A bronze guide has to be shifted sideways by up to 0.4 mm, until an electrode is centred, and then fixed there for good. Design what fixes it.

The guide's flange, 23.2 across and 2.5 thick, lies on a flat seat at the bottom of a copper recess threaded M25 × 1. Count from the seat: the thread starts 2 up and the recess ends at 8, where a cap closes it and must not touch your piece. The guide's neck, 20 across, rises through the middle to 12.8, so a tool can reach only round it. When the cap is tightened by hand it pulls the neck upward. The piece works in air at up to 125 °C. 2,000 a year are needed.

A threaded ring presses on the flange all round and uses the thread that is there. Stainless 303 turns cleanly, and face, thread and bore come from one chucking, so the ring presses squarely. Its friction can still drag the flange round as it tightens, and a shifted guide then moves sideways. So the centring is measured again with the ring tight, and if it has moved, the ring is loosened and the guide set anew.

The bore is 20.8, which lets the neck move 0.4 each way. The ring then bears on the flange between 20.8 and 23.2, about 83 mm².

It is 5 high. On top of the 2.5 flange it ends at 7.5, half a millimetre below the cap. Less its 0.7 chamfers, it has 3.6 mm of thread, between three and four turns.

The neck stands in the way of a plain key. Four slots, 2.4 wide and 1.2 deep, cross the top face, and a tubular socket with four teeth goes over the neck and turns the ring.

The part in OpenSCAD (millimetres):

```openscad
// Clamp ring. Clamps the guide's flange on its seat; a toothed socket takes the four slots.
// Z = 0 is the ring's underside, 2.5 above the seat.

$fn = 96;

NECK_D = 20;
CLAMP_D = 25;
CLAMP_H = 5;
CLAMP_SLOT_W = 2.4;
CLAMP_SLOT_DEPTH = 1.2;
SHIFT = 0.4;  // the guide can be shifted that far each way to centre the electrodes
RELIEF_DEPTH = 0.7;
CLAMP_BORE = NECK_D + 2 * SHIFT;
eps = 0.01;

module ring() {
    rotate_extrude()
        polygon([
            [CLAMP_BORE / 2, 0],
            [CLAMP_D / 2 - RELIEF_DEPTH, 0],
            [CLAMP_D / 2, RELIEF_DEPTH],
            [CLAMP_D / 2, CLAMP_H - RELIEF_DEPTH],
            [CLAMP_D / 2 - RELIEF_DEPTH, CLAMP_H],
            [CLAMP_BORE / 2, CLAMP_H]
        ]);
}

module slot() {
    translate([CLAMP_BORE / 2 - CLAMP_D / 4, -CLAMP_SLOT_W / 2, CLAMP_H - CLAMP_SLOT_DEPTH])
        cube([CLAMP_D / 2, CLAMP_SLOT_W, CLAMP_SLOT_DEPTH + eps]);
}

difference() {
    ring();
    for (a = [0 : 90 : 270])
        rotate([0, 0, a]) slot();
}
```
